This piece is the crosspiece of a fork that carries a robot's leg at the hip, and the same fork upside down at the ankle. Its mounting face is the datum, z = 0. There it bolts to a flange with eight M3 threads on a 36 mm circle and a 22 mm centring boss, 2 mm high. The fork's two cheeks hang from it, with their inner faces 57 mm in front of the flange's centre and 75 mm behind. They hold a roll joint whose axis runs fore and aft at z = -75; the body of that joint, between the cheeks, stays within 48 mm of the axis as it swings. The joint's drive puts up to 90 N m into the front cheek alone, the leg's pitching puts 90 N m into both cheeks together, and one leg carries about 520 N. We need 80 a year for dry indoor use.

Roll torque sizes the web: 90 N m enters at the front end and has to reach the bolt circle as twist. A 54 x 10 mm section of 6061-T6 takes that at about 57 MPa, so the web is 10 mm thick.

The cheeks need more depth than that to bolt to, so both ends drop to 18 mm over a length of 10 mm. Each end takes five M3 screws in two rows. Screws alone would leave the torque to friction, so the front end also gets two 4 mm dowels, 44 mm apart. Each carries 90 / 0.044 = 2,050 N, or 163 MPa in shear. The rear end needs none.

It is milled from the inside of the fork, with the flange screws' heads sunk 3 mm. Behind the bolt circle there's no roll torque, so a 40 x 32 mm pocket leaves 4 mm between ribs; pitching and weight bend it there to about 140 MPa.

The model, in CadQuery:

```python
"""Leg bridge."""

import cadquery as cq

THREADS = {3: (0.5, 3.4, 6)}  # pitch, clearance hole, counterbore

FORK_HALF = 57

TIGHT = 0.02
IDLER_STACK = 6
SIDE = 54  # the square of the case
SCREW = 3
BOLT_CIRCLE = 36
PILOT = 22
SERVO_LENGTH = 126

LEG_BRIDGE = 10
LEG_BRIDGE_END = 18
LEG_BRIDGE_BLOCK = 10
LEG_FORK_REAR = SERVO_LENGTH + IDLER_STACK - FORK_HALF
LEG_CHEEK_DOWELS = [(-22, -5), (22, -5)]  # take the roll torque from the front cheek to the bridge
LEG_CHEEK_SCREWS = [(x, -5) for x in (-14, 0, 14)] + [(x, -13) for x in (-22, 22)]

pitch, clearance, counterbore = THREADS[SCREW]

# a plate with a block at each end
bridge = (
    cq.Workplane("YZ")
    .moveTo(-FORK_HALF, 0)
    .lineTo(LEG_FORK_REAR, 0)
    .lineTo(LEG_FORK_REAR, -LEG_BRIDGE_END)
    .lineTo(LEG_FORK_REAR - LEG_BRIDGE_BLOCK, -LEG_BRIDGE_END)
    .lineTo(LEG_FORK_REAR - LEG_BRIDGE_BLOCK, -LEG_BRIDGE)
    .lineTo(LEG_BRIDGE_BLOCK - FORK_HALF, -LEG_BRIDGE)
    .lineTo(LEG_BRIDGE_BLOCK - FORK_HALF, -LEG_BRIDGE_END)
    .lineTo(-FORK_HALF, -LEG_BRIDGE_END)
    .close()
    .extrude(SIDE / 2, both=True)
)

# pocket in the underside
pocket = (
    cq.Workplane("XY", origin=(0, 44, -LEG_BRIDGE))
    .rect(40, 32)
    .extrude(LEG_BRIDGE - 4)
    .edges("|Z")
    .fillet(6.5)
)
bridge = bridge.cut(pocket)

# pilot and horn screws, from below
underside = cq.Workplane(cq.Plane(origin=(0, 0, -LEG_BRIDGE), xDir=(1, 0, 0), normal=(0, 0, -1)))
bridge = (
    bridge.copyWorkplane(underside)
    .pushPoints([(0, 0)])
    .hole(PILOT)
    .polarArray(BOLT_CIRCLE / 2, 0, 360, 8)
    .cboreHole(clearance, counterbore, 3)
)

# dowels pressed into the front end, the holes a little deeper than the dowels reach
dowel_holes = (
    cq.Workplane("XZ", origin=(0, -FORK_HALF, 0))
    .pushPoints(LEG_CHEEK_DOWELS)
    .circle((4 - TIGHT) / 2)
    .extrude(-(12 - 4 + 0.3))
)
bridge = bridge.cut(dowel_holes)

# cheek screws: the thread, and below it two pitches of tap drill
thread_depth = 10 - 5 + 2 * pitch
for y, inward in ((-FORK_HALF, -1), (LEG_FORK_REAR, 1)):
    seats = cq.Workplane("XZ", origin=(0, y, 0)).pushPoints(LEG_CHEEK_SCREWS)
    threads = seats.circle(SCREW / 2).extrude(inward * thread_depth)
    drills = (
        cq.Workplane("XZ", origin=(0, y, 0))
        .pushPoints(LEG_CHEEK_SCREWS)
        .circle((SCREW - pitch) / 2)
        .extrude(inward * (thread_depth + 2 * pitch))
    )
    bridge = bridge.cut(threads).cut(drills)

result = bridge
```
